A robot vacuum cleaner needs a fixed top surface round its lid and display. Origin: body centre, z from the floor, x rearward.

- Stand on the shell's plate at z = 68, within a radius of 138.3.
- Hold down the flanges of lid ring and display frame, whose tops lie at z = 70.5.
- Let the ring through: radius 107.5 about x = 7.5, behind x = -82, flush at z = 72.5.
- Let the display frame through: x = -111 to -82, 126 wide, with a nose to x = -113 that is 102 wide.
- The shell has six sockets, 5.4 across, floors at z = 64 with 2.5 holes, at radius 124 and ±20, ±62 and ±138 degrees from the rear.
- Stop four bumper ribs, 1.6 thick, at y = ±24 and ±86: 22 N in all. The bumper's lip passes up to 3.5 mm over the front edge; its underside is at z = 73.2 at the tip, and slopes down to 72.8 over the deck's edge.
- Visible indoors; 50,000 a year.

The deck is a visible cover that also clamps two parts and stops the bumper, so I mould it in white ABS. The plate is 2 mm thick, with its underside at z = 70.5, directly on the two flanges. A rim 1.5 mm thick runs down to the shell at z = 68 and gives the bumper's ribs a face to hit. If one rib takes all 22 N over about 1.6 x 3.5 mm, the pressure is 4 MPa, which ABS bears easily.

The top falls by 0.6 mm toward the edge, which leaves 0.9 mm under the bumper's lip where it is closest, over the deck's edge. The opening follows ring and display frame with a gap of 0.15 mm, also behind the frame's two rear corners. These reach about 3 mm beyond the ring's opening on each side, and a deck that ended at x = -82 would touch them, so the opening is cut back to x = -81.85 there. Beside the frame's front corners only about 10 mm of plate remains; the screws at ±138 degrees hold it down near there.

Six bosses, 5 mm across, reach into the sockets and locate the deck. Their 1.75 mm bores take 2.2 mm thread-forming screws from below, so none shows.

CAD program (build123d, mm):

```python
"""Deck."""

from math import copysign, cos, radians, sin, tan
from build123d import *

DRAFT = 0.5
PIN_DRAFT = 0.65
THIN = 1.5
SMALL_PILOT = 1.75
SMALL_POST = 5
LEAD_IN = 0.3  # chamfer at the mouth of a bore
PLATE_TOP = 68
DECK_R, DECK_UNDER, DECK_Z = 138, 70.5, 72.5
DECK_SCREW_R, DECK_SCREW_ANGLES, DECK_BOSS_Z = 124, [20, 62, 138], 64
RING_R = 107.5
RING_X = 7.5
BEZEL = (-111, -82, -63, 63)
LENS = (-113, -93.3, -51, 51)
ADD, CUT, KEEP = Mode.ADD, Mode.SUBTRACT, Mode.INTERSECT


def polar(r, angle, at=(0, 0)):
    return at[0] + r * cos(radians(angle)), at[1] + r * sin(radians(angle))


def both(*points):
    """Each point on the left and on the right."""
    return [(p[0], side * p[1], *p[2:]) for p in points for side in (-1, 1)]


def outline(*corners):
    """A sketch through corners (x, y), rounded where they are (x, y, radius)."""
    area = sum(a[0] * b[1] - b[0] * a[1] for a, b in zip(corners, corners[1:] + corners[:1]))
    with BuildSketch() as sketch:
        Polygon(*[c[:2] for c in (corners if area > 0 else corners[::-1])], align=None)
        for x, y, radius in [c for c in corners if len(c) > 2 and c[2] > 0]:
            fillet(sketch.vertices().sort_by_distance((x, y, 0))[0], radius)
    return sketch.sketch


def oblong(x0, x1, y0, y1, radius=0, grow=0):
    x0, x1, y0, y1, radius = x0 - grow, x1 + grow, y0 - grow, y1 + grow, radius and radius + grow
    return outline((x0, y0, radius), (x1, y0, radius), (x1, y1, radius), (x0, y1, radius))


def segment(radius, centre, x0, x1):
    """What lies between x0 and x1 of a circle about (centre, 0)."""
    with BuildSketch() as sketch:
        with Locations((centre, 0)):
            Circle(radius)
        add(oblong(x0, x1, -radius - 1, radius + 1), mode=KEEP)
    return sketch.sketch


def pull(sketch, z0, z1, mode=ADD, taper=DRAFT, at=((0, 0),), twin=False, end=0):
    """Extrudes a sketch from z0 to z1, narrowing on the way, at each place; twin: mirrored to the other side too; end: a radius round its far face."""
    with BuildPart() as feature:
        extrude(sketch, abs(z1 - z0), dir=(0, 0, z1 - z0))
        if taper:
            draft(feature.faces().filter_by(Axis.Z, reverse=True), Plane.XY, taper if z1 > z0 else -taper)
        if end:
            fillet(feature.faces().sort_by(Axis.Z)[-1 if z1 > z0 else 0].edges(), end)
    solids = [s.moved((p if isinstance(p, Location) else Pos(*p)) * Pos(Z=z0)) for p in at for s in feature.solids()]
    add(solids + [s.mirror(Plane.XZ) for s in solids if twin], mode=mode)


def turn(corners, mode=ADD, at=((0, 0),), span=360):
    """Revolves a section (r, z) about z at each place; a shorter span lies evenly about +x."""
    with BuildPart() as feature:
        revolve((Rot(Z=-span / 2 % 180 - 180 if span < 360 else 0) * Plane.XZ.location * outline(*corners).face()), Axis.Z, span)
    add([feature.solid().moved(p if isinstance(p, Location) else Pos(*p)) for p in at], mode=mode)


def posts(at, d, z0, z1, mode=ADD, taper=DRAFT, end=0):
    """Round posts, d across at z0, narrowing toward z1; end: a radius round their far face."""
    turn([(0, z0), (d / 2, z0), (d / 2 - abs(z1 - z0) * tan(radians(taper)), z1, end), (0, z1)], mode, at)


def lead_in(at, d, z0, z1, size=LEAD_IN):
    """A chamfer at the mouth z0 of holes that run toward z1."""
    deep = copysign(size + 0.1, z1 - z0)
    turn([(0, z0), (d / 2 + size, z0), (d / 2 - 0.1, z0 + deep), (0, z0 + deep)], CUT, at)


def cored(at, d, z0, z1):
    """Deep holes, d across at their chamfered mouth z0."""
    posts(at, d, z0, z1, CUT, PIN_DRAFT)
    lead_in(at, d, z0, z1)


DECK_SCREWS = both(*[polar(DECK_SCREW_R, a) for a in DECK_SCREW_ANGLES])


def bezel_outline(grow=0):
    x0, x1, _, half = BEZEL
    nose, wide = LENS[0] - grow, LENS[3] + grow
    x0, x1, half = x0 - grow, x1 + grow, half + grow  # behind too, where its corners reach beyond the ring
    return outline((x1, -half), (x1, half), (x0, half, 1.5), (x0, wide), (nose, wide, 1), (nose, -wide, 1), (x0, -wide), (x0, -half, 1.5))


with BuildPart() as deck:
    turn([(0, DECK_Z), (RING_R + RING_X + 6, DECK_Z, 250), (DECK_R - 0.05, DECK_Z - 0.6, 0.6), (DECK_R, PLATE_TOP), (DECK_R - THIN, PLATE_TOP), (DECK_R - THIN, DECK_UNDER), (0, DECK_UNDER)])
    pull(segment(RING_R + 0.15, RING_X, BEZEL[1] - 0.5, 200), DECK_UNDER, DECK_Z, CUT, 0)
    pull(bezel_outline(0.15), DECK_UNDER, DECK_Z, CUT, 0)
    posts(DECK_SCREWS, SMALL_POST, DECK_UNDER, DECK_BOSS_Z)
    cored(DECK_SCREWS, SMALL_PILOT, DECK_BOSS_Z, DECK_UNDER)

result = deck.part
```
